- This is the long member between a robot's elbow and its wrist.
- At each end it is bonded over an aluminium spigot 70.48 mm across and 25 mm long. The spigots' shoulders stand 274.6 mm apart. The elbow's is 75 mm across; the wrist's is 72.6 mm, and there this part's end also forms one side of a seal's groove, whose other side is 74 mm across.
- Two 3 mm pins back each bond, 10 and 17 mm from the shoulder. They lie at 0° at the wrist end and at 180° at the elbow end, through one wall only.
- Two pairs of wires, 2.9 and 1.5 mm thick, run inside.
- Bending: 25 N m on average with the arm level, and 150 N m if the elbow motor pushes against an obstacle. The tool is 284 mm from the tube's middle and should sag less than 0.15 mm from this part.
- The shoulder joint carries its weight, so every gram counts.
- 1,500 a year, handled and seen by the customer.

Sag and weight decide this part, not strength. A thin tube as wide as the elbow's shoulder gives the most stiffness per gram, so it is 75 mm outside with a 2.5 mm wall. In aluminium 6061-T6 it weighs about 0.41 kg.

The average 25 N m bends it by 25,000 × 274.6/(69,000 × 374,600) = 0.27 mrad, or 0.08 mm at the tool.

The ends are bored to 70.6 mm for 26 mm. That gives the adhesive 0.06 mm all round, and the spigot cannot touch bottom before the shoulder seats. The wall there is 2.2 mm, and 150 N m stresses it to 17 MPa before the pin holes' local rise.

It is turned outside and bored at both ends, so the laps run true to the outside, then anodised. The pin holes are reamed through tube and spigot together once the bond has cured in its fixture.

The model, in CadQuery:

```python
"""Forearm tube."""

import cadquery as cq

FOREARM = 392.25
WRIST_STEP = 94.65  # from one small module to the next
EDGE_BREAK = 0.3
SMALL_SIDE_X = 40.5
SMALL_MOUTH_Z = -45.5
NECK_H = 2.5
SMALL_OUT_Z = SMALL_SIDE_X - WRIST_STEP
SMALL_NECK_TOP = SMALL_MOUTH_Z + NECK_H - SMALL_OUT_Z

SPIGOT_L = 25
LAP_STOCK = 0.6
LAP_PINS, LAP_PIN_D, LAP_PIN_L = (10, 17), 3, 6  # two pins clock each lap and back its bond
FORE_TUBE_D, FORE_TUBE_WALL = 75, 2.5
ELBOW_BRANCH = 66
FORE_TUBE_L = FOREARM - ELBOW_BRANCH - SMALL_SIDE_X - SMALL_NECK_TOP


def arm_tube(d, wall, length):
    r, bore_r, lap = d / 2, d / 2 - wall, SPIGOT_L + 1
    lap_r = bore_r + LAP_STOCK / 2
    return (
        cq.Workplane("XZ")
        .polyline([
            (lap_r + EDGE_BREAK, 0),
            (r, 0),
            (r, length),
            (lap_r + EDGE_BREAK, length),
            (lap_r, length - EDGE_BREAK),
            (lap_r, length - lap),
            (bore_r, length - lap - 0.5),
            (bore_r, lap + 0.5),
            (lap_r, lap),
            (lap_r, EDGE_BREAK),
        ])
        .close()
        .revolve(360, (0, 0, 0), (0, 1, 0))
    )


def lap_holes(x, heights):
    """Holes for a lap's pins, from the tube's outside at x towards its axis."""
    depth = LAP_PIN_L + 2
    return (
        cq.Workplane("YZ", origin=(x, 0, 0))
        .pushPoints([(0, z) for z in heights])
        .circle(LAP_PIN_D / 2)
        .extrude(-depth if x > 0 else depth)
    )


result = (
    arm_tube(FORE_TUBE_D, FORE_TUBE_WALL, FORE_TUBE_L)
    .cut(lap_holes(FORE_TUBE_D / 2, LAP_PINS))
    .cut(lap_holes(-FORE_TUBE_D / 2, [FORE_TUBE_L - along for along in LAP_PINS]))
)
```
